Please design the outer skin of a robot base. Datum: floor, mid-axle; x forward, y left.

Support: beams with nut heads at z = 273, M5 at (±157.5, ±160). Tower spacers, 16 mm, pass at (±157.5, ±200); the tower starts at z = 280 and must not load the skin.

Inside: castors sweep a 69 mm radius about (±235, ±220), under beams that reach y = ±255, z = 133. Rails on these beams reach x = ±295, y = ±141, z = 158. Battery bays fill x = ±145, to z = 268 within y = ±276. From there to y = ±305 they fill x = ±144 up to z = 212, and x = ±115 up to z = 250. Batteries leave sideways, past separate doors.

Outside: bumper bands, inner faces x = ±329, y = ±304, corner radius 89, up to z = 123, ending at x = ±168.

Access: hands from above at x = −240 to 30, y = ±100; plugs through the front around z = 188; bumper leads, with 17 mm plugs, at y = 40 in front and −40 behind, z = 78.

Fittings: a 46 × 232 panel at the rear with five controls, readable standing; a 22 mm stop button at (266, −228).

Ten a year, so tooling must be cheap.

One light skin, ten times a year, points to vacuum forming: 4 mm ABS over a single raised tool, then routed and drilled. Every wall has 3 degrees of draft, and concave joints are blended so that the sheet can follow.

The shape is four overlapping blocks. A raised cross, top at z = 277, rests on the nut heads and stays 3 mm below the tower. Over the castors it drops to 165, which also gives the stop button a level seat. A pod on each side covers the battery. At the skirt, z = 32, the ends and sides clear the bumper bands by 3 mm, and the low corners are rounded at 80 mm to follow them.

Both ends slope by 24 degrees, so the rear controls face a standing user. The pods are cut open at y = ±306, where the batteries slide out. A 270 × 200 mm opening in the top and an 84 × 190 mm hatch in front give access. The spacers pass through 19 mm holes without touching.

The 245 mm draw will thin the whole skin, not leave the 4 mm drawn: about 0.4 m² of sheet has to cover nearly 1 m², so the wall averages some 1.7 mm. Thicker sheet would stay thick on top and use up the 3 mm under the tower. So the sheet stays at 4 mm, and 4 mm ABS pads are bonded inside before the holes are drilled. A 16 mm pad behind each of the four screw inserts of the hatch's lid lets the 4 mm insert hold over its whole length; the skin alone would leave over half of it bare. Round the stop button lies a 52 mm ring. Its 34 mm bore clears the 29 mm nut, which clamps the skin alone, with only 2.5 mm of bare skin between nut and ring. The deep corners will be thinnest; that is to be tested.

CAD program (build123d, mm):

```python
"""Base cover."""

import math
from build123d import *

CLEAR = {3: 3.4, 4: 4.5, 5: 5.5, 6: 6.6, 8: 9}
TOP_X = 157.5
COVER_BOLT_Y, DECK_BOLT_Y = 160, 200
SKIRT_Z, COVER_TOP, COVER_WALL, COVER_DRAFT, COVER_BLEND = 32, 277, 4, 3, 4
SHELF_TOP = 165
LOW_LOBE = (318, 296, SHELF_TOP, 80, 12)
SIDE_LOBE = (192, 301, COVER_TOP, 24, 12)
POD_LOBE = (159, 332, 262, 14, 14)
END_LOBE = (326, 141, COVER_TOP, 10, 10)
SLOPE_X, SLOPE_ANGLE = 262, 24  # the end lobe falls away from here
PANEL_DOWN = 26.5
FITTINGS = {"switch": (-88, 23), "reset": (-54, 16), "charge": (-24, 16), "joystick": (6, 16), "release": (36, 16)}  # y and thread
STOP_AT = (266, -228)
STOP_D = 22
DECK_SPACER_HOLE = 19
DOOR_Y = 306
SERVICE = (84, 190)
SERVICE_Z = 188
SERVICE_R = 12
LID_BOLTS = (72, 210)
INSERT_D = 4
BACKING_T, LID_PAD_D, STOP_RING = 4, 16, (52, 34)  # ABS pads bonded inside, where the formed skin is too thin: behind the lid's inserts, and a ring round the stop button's nut
ACCESS, ACCESS_X, ACCESS_R = (270, 200), -105, 15
SENSOR_Z = 70
SENSOR_H = 16
SENSOR_LEAD_Y = 40
SENSOR_LEAD_Z = SENSOR_Z + SENSOR_H / 2
SENSOR_PLUG_HOLE = 18
SIDES = (1, -1)


def grid(pitch):
    return [(sx * pitch[0] / 2, sy * pitch[1] / 2) for sx in SIDES for sy in SIDES]


def above(points, z):
    return [Pos(x, y, z) for x, y in points]


COVER_BOLTS, DECK_BOLTS = grid((2 * TOP_X, 2 * COVER_BOLT_Y)), grid((2 * TOP_X, 2 * DECK_BOLT_Y))
REAR_SLOPE = Pos(-SLOPE_X, 0, COVER_TOP - SKIRT_Z) * Rot(0, -SLOPE_ANGLE, 0) * Pos(-PANEL_DOWN, 0, 0)  # on the cover


def cover_lobe(lobe, wall, sloped=False):
    """One rounded, drafted block of the cover, wall inside its outer face. z = 0 is the skirt's edge."""
    half_x, half_y, top, corner, edge = lobe
    under, top = 10, top - SKIRT_Z
    grow = under * math.tan(math.radians(COVER_DRAFT)) - wall / math.cos(math.radians(COVER_DRAFT))
    with BuildPart() as block:
        with BuildSketch(Plane.XY.offset(-under)):
            Rectangle(2 * (half_x + grow), 2 * (half_y + grow))
        extrude(amount=top - wall + under, taper=COVER_DRAFT)
        for side in SIDES if sloped else ():
            normal = Vector(0, 0, 1).rotate(Axis.Y, side * SLOPE_ANGLE)
            split(bisect_by=Plane(Vector(side * SLOPE_X, 0, top) - normal * wall, z_dir=normal), keep=Keep.BOTTOM)
        if corner == edge:
            fillet(block.edges().filter_by(lambda e: e.center().Z > 0), edge - wall)
        else:
            fillet(block.edges().filter_by(lambda e: 0 < e.center().Z < top - wall - 1), corner - wall)
            fillet(block.faces().sort_by(Axis.Z)[-1].edges(), edge - wall)
    return block.part


def creases(body):
    """The edges above the skirt where two faces meet at an angle."""
    normals = {}
    for face in body.faces():
        for edge in face.edges():
            normals.setdefault(edge, []).append(face.normal_at(edge.position_at(0.5)))
    return [edge for edge, (one, other) in normals.items() if edge.position_at(0.5).Z > 0.1 and one.dot(other) < 0.999]


def cover_body(wall, plinth=0):
    """The cover as a solid: its outside for no wall, and the forming tool's shape for the whole wall and a plinth below the skirt."""
    with BuildPart() as body:
        for lobe in (LOW_LOBE, SIDE_LOBE, POD_LOBE):
            add(cover_lobe(lobe, wall))
        add(cover_lobe(END_LOBE, wall, sloped=True))
        split(bisect_by=Plane.XY.offset(-plinth))
        fillet(creases(body.part), COVER_BLEND + wall)
    return body.part


def front_face(y, z):
    """A place on the cover's front, with its z outward and its x downward."""
    return Pos(END_LOBE[0] - (z - SKIRT_Z) * math.tan(math.radians(COVER_DRAFT)), y, z - SKIRT_Z) * Rot(0, 90 - COVER_DRAFT, 0)


SERVICE_AT, ACCESS_AT = front_face(0, SERVICE_Z), Pos(ACCESS_X, 0, COVER_TOP - SKIRT_Z)


def cover_holes():
    """For each diameter, the holes' places on the outer face, with z outward."""
    top = COVER_TOP - SKIRT_Z
    holes = {STOP_D + 0.5: [Pos(*STOP_AT, SHELF_TOP - SKIRT_Z)], CLEAR[6]: above(COVER_BOLTS, top), DECK_SPACER_HOLE: above(DECK_BOLTS, top),
             SENSOR_PLUG_HOLE: [Rot(0, 0, a) * front_face(SENSOR_LEAD_Y, SENSOR_LEAD_Z) for a in (0, 180)], INSERT_D: [SERVICE_AT * Pos(bolt) for bolt in grid(LID_BOLTS)]}
    for y, d in FITTINGS.values():
        holes.setdefault(d + 1, []).append(REAR_SLOPE * Pos(0, y, 0))
    return holes


with BuildPart() as cover:
    add(cover_body(0))
    add(cover_body(COVER_WALL), mode=Mode.SUBTRACT)
    # The pads start halfway through the wall, so that they are one solid with it
    with Locations(*[SERVICE_AT * Pos(*bolt, -COVER_WALL / 2) for bolt in grid(LID_BOLTS)]):
        Cylinder(LID_PAD_D / 2, COVER_WALL / 2 + BACKING_T, align=(Align.CENTER, Align.CENTER, Align.MAX))
    with BuildSketch(Pos(*STOP_AT, SHELF_TOP - SKIRT_Z - COVER_WALL / 2)):
        Circle(STOP_RING[0] / 2)
        Circle(STOP_RING[1] / 2, mode=Mode.SUBTRACT)
    extrude(amount=-(COVER_WALL / 2 + BACKING_T))
    for d, places in cover_holes().items():
        with Locations(*places):
            Cylinder(d / 2, 5 * COVER_WALL, mode=Mode.SUBTRACT)  # through the pads too
    with BuildSketch(Pos(SERVICE_AT.position) * Rot(0, COVER_DRAFT, 0) * Plane.YZ.location):  # square to the rear face, on which the cover stands for routing
        RectangleRounded(*SERVICE[::-1], SERVICE_R)
    extrude(amount=3 * COVER_WALL, both=True, mode=Mode.SUBTRACT)
    with BuildSketch(ACCESS_AT):
        RectangleRounded(*ACCESS, ACCESS_R)
    extrude(amount=3 * COVER_WALL, both=True, mode=Mode.SUBTRACT)
    for side in SIDES:
        split(bisect_by=Plane((0, side * DOOR_Y, 0), z_dir=(0, -side, 0)))

result = cover.part
```
